- This piece insulates one end of a wound stator tooth and leads the coil's two tails into a circuit board.
- Datum: x from the motor axis along the tooth, y across it, z up from the end of the iron.
- Iron: neck 6.1 wide from x = 22.3 to 33; bore radius 20.5; a 1.6 hole at x = 34.2; dimples 1.5 across and 0.25 high at x = 23.5 and 30.
- Film liners, 0.2 thick, line both flanks and stand 2.4 above the iron.
- Coil: 47 turns of 0.82 mm enamelled wire in five layers. Tails rise at (33.6, -3.7) and (33.3, 6.6), the second from z = 5.4, and end at z = 9.9.
- Board: underside at z = 7.7, 1.6 thick, with 1.1 holes for the tails and a 1.5 hole at (33.8, 1).
- Neighbouring teeth every 30°.
- 200 V drive, winding at 120 °C.
- 600,000 a year.

At 120 °C beside live wire, glass-filled flame-retardant PBT is stiff enough to hold the turns, and it moulds in one straight-opening tool.

A plinth 2.5 high lifts the end turns off the iron and backs the liners, which overlap it by 2.4. The bridge on top is 6.5 wide, so it covers both film edges, and its shoulders are rounded to nearly 0.8 for the wire's bend. Cheeks 5.2 high keep the five layers from sliding off; the outer one is 2.8 thick because it also guides the tails.

Each tail stands in a slot 1 mm wide, open upward for the winder. A 1.4 peg rises 2.7 above the cheek, 0.5 higher than the tails, so the board finds the pegs before it meets the wires.

Below, a tapered peg enters the iron's hole, and a cored groove clears the dimples.

The model, in FreeCAD:

```python
"""Terminal insulator. The insulator at the board's end: a slot holds each tail upright, and a peg leads the board onto them.

Here z = 0 is the top of the plinth, 2.5 above the end of the iron."""

import math
import FreeCAD as App
import Part
from FreeCAD import Vector

TOOTH_W, YOKE_X, SHOE_X, SHOE_TIP, SLOT_R = 6.1, 33, 22.3, (20.8, 4.5), 0.45
PEG_X, PEG_HOLE_D = 34.2, 1.6
DIMPLE_X = (23.5, 30)
DIMPLE_D = 1.5
LINER_T = 0.2
PLINTH_H, INSULATOR_H = 2.5, 5.2
ENAMELLED_D = 0.82
WIRE_PITCH = 0.84
LAYER_RISE = 0.735
WIRE_BEND_R = 1.2
LAYERS = ((0, 12), (11.5, 12), (0, 11), (9.5, 10), (0, 7))  # each layer's first place from the yoke, and its places
FIRST_X, FIRST_Y = YOKE_X - LINER_T - WIRE_PITCH / 2, TOOTH_W / 2 + LINER_T + ENAMELLED_D / 2
TAIL_X = FIRST_X + WIRE_BEND_R
FINISH_X = 33.3
FINISH_H = 2.9
TAIL_SLOT_W = 1
BOARD_T = 1.6
RING_PEG = (33.8, 1)
RING_PEG_D = 1.4
RING_PEG_L = 2.7


def rounded_wire(centres, radius, z):
    """An outline round two or four corner centres, counterclockwise from the lower right."""
    step = 2 * math.pi / len(centres)
    arcs = []
    for i, (x, y) in enumerate(centres):
        start = -math.pi / 2 + i * step
        arcs.append(Part.ArcOfCircle(Part.Circle(Vector(x, y, z), Vector(0, 0, 1), radius), start, start + step))
    edges = []
    for arc, following in zip(arcs, arcs[1:] + arcs[:1]):
        edges += [arc.toShape(), Part.LineSegment(arc.EndPoint, following.StartPoint).toShape()]
    return Part.Wire(edges)


def tapered_block(centres, radius, z, height, taper):
    top_radius = radius - height * math.tan(math.radians(taper))
    return Part.makeLoft([rounded_wire(centres, radius, z), rounded_wire(centres, top_radius, z + height)], True, True)


def make_cheek(x0, x1, width, radius):
    x0, x1, y = x0 + radius, x1 - radius, width / 2 - radius
    return tapered_block([(x1, -y), (x1, y), (x0, y), (x0, -y)], radius, 0, INSULATOR_H, 1)


def make_plinth(x0, x1, width):
    """The part of the T-shaped tooth outline that lies under the insulator."""
    slope = (TOOTH_W / 2 - SHOE_TIP[1]) / (SHOE_X - SHOE_TIP[0])
    side = [(x0, SHOE_TIP[1] + slope * (x0 - SHOE_TIP[0])), (SHOE_X, TOOTH_W / 2), (YOKE_X, TOOTH_W / 2),
            (YOKE_X, width / 2), (x1, width / 2)]
    points = [Vector(x, -y, 0) for x, y in side] + [Vector(x, y, 0) for x, y in side[::-1]]
    plinth = Part.Face(Part.makePolygon(points + points[:1])).extrude(Vector(0, 0, -PLINTH_H))
    corners = [e for e in plinth.Edges
               if e.BoundBox.ZLength > PLINTH_H - 0.01 and abs(abs(e.CenterOfMass.y) - TOOTH_W / 2) < 0.01]
    return plinth.makeFillet(SLOT_R, corners)


def make_tooth_insulator():
    """Stands on a tooth's end: a bridge under the end turns, between two cheeks, on a plinth that the slot liners overlap."""
    inner, outer, bridge_h = SHOE_X - 0.05, YOKE_X - LINER_T, WIRE_BEND_R - ENAMELLED_D / 2
    bridge_w = TOOTH_W + 2 * LINER_T
    bridge = Part.makeBox(outer - inner + 1, bridge_w, bridge_h, Vector(inner - 0.5, -bridge_w / 2, 0))
    top_edges = [e for e in bridge.Edges
                 if abs(e.CenterOfMass.z - bridge_h) < 0.001 and abs(abs(e.CenterOfMass.y) - bridge_w / 2) < 0.001]
    bridge = bridge.makeFillet(bridge_h - 0.01, top_edges)

    inner_cheek = make_cheek(inner - 1.4, inner, 9.6, 0.4)
    outer_cheek = make_cheek(outer, outer + 2.8, 16.2, 0.4)
    plinth = make_plinth(inner - 1.2, outer + 2.6, 15.4)

    # cored, which also clears the dimples
    core = tapered_block([(DIMPLE_X[1], 0), (DIMPLE_X[0], 0)], (DIMPLE_D + 0.2) / 2, -PLINTH_H, PLINTH_H - 1, 1)
    plinth = plinth.cut(core)

    peg_r = PEG_HOLE_D / 2 - 0.03
    peg = Part.makeCone(peg_r, peg_r - 2 * math.tan(math.radians(1)), 2, Vector(PEG_X, 0, -PLINTH_H), Vector(0, 0, -1))
    return bridge.multiFuse([inner_cheek, outer_cheek, plinth, peg]).removeSplitter()


def coil_tails():
    return (TAIL_X, -FIRST_Y), (FINISH_X, FIRST_Y + (len(LAYERS) - 1) * LAYER_RISE)


def make_tail_slot(x, y, floor):
    """Widens upwards by 0.6 degrees a side."""
    x0, x1 = YOKE_X - LINER_T - 0.1, x + TAIL_SLOT_W / 2
    y0, y1 = y - TAIL_SLOT_W / 2, y + TAIL_SLOT_W / 2
    wires = []
    for height in (0, INSULATOR_H):
        d, z = height * math.tan(math.radians(0.6)), floor + height
        wires.append(Part.makePolygon([Vector(x0 - d, y0 - d, z), Vector(x1 + d, y0 - d, z), Vector(x1 + d, y1 + d, z),
                                       Vector(x0 - d, y1 + d, z), Vector(x0 - d, y0 - d, z)]))
    return Part.makeLoft(wires, True, True)


insulator = make_tooth_insulator()
for (x, y), floor in zip(coil_tails(), (0, FINISH_H - TAIL_SLOT_W / 2)):
    insulator = insulator.cut(make_tail_slot(x, y, floor))

ring_peg = Part.makeCylinder(RING_PEG_D / 2, BOARD_T, Vector(*RING_PEG, INSULATOR_H))
ring_peg_tip = Part.makeCone(RING_PEG_D / 2, RING_PEG_D / 2 - 0.25, RING_PEG_L - BOARD_T,
                             Vector(*RING_PEG, INSULATOR_H + BOARD_T))

result = insulator.multiFuse([ring_peg, ring_peg_tip]).removeSplitter()
Part.show(result)
```
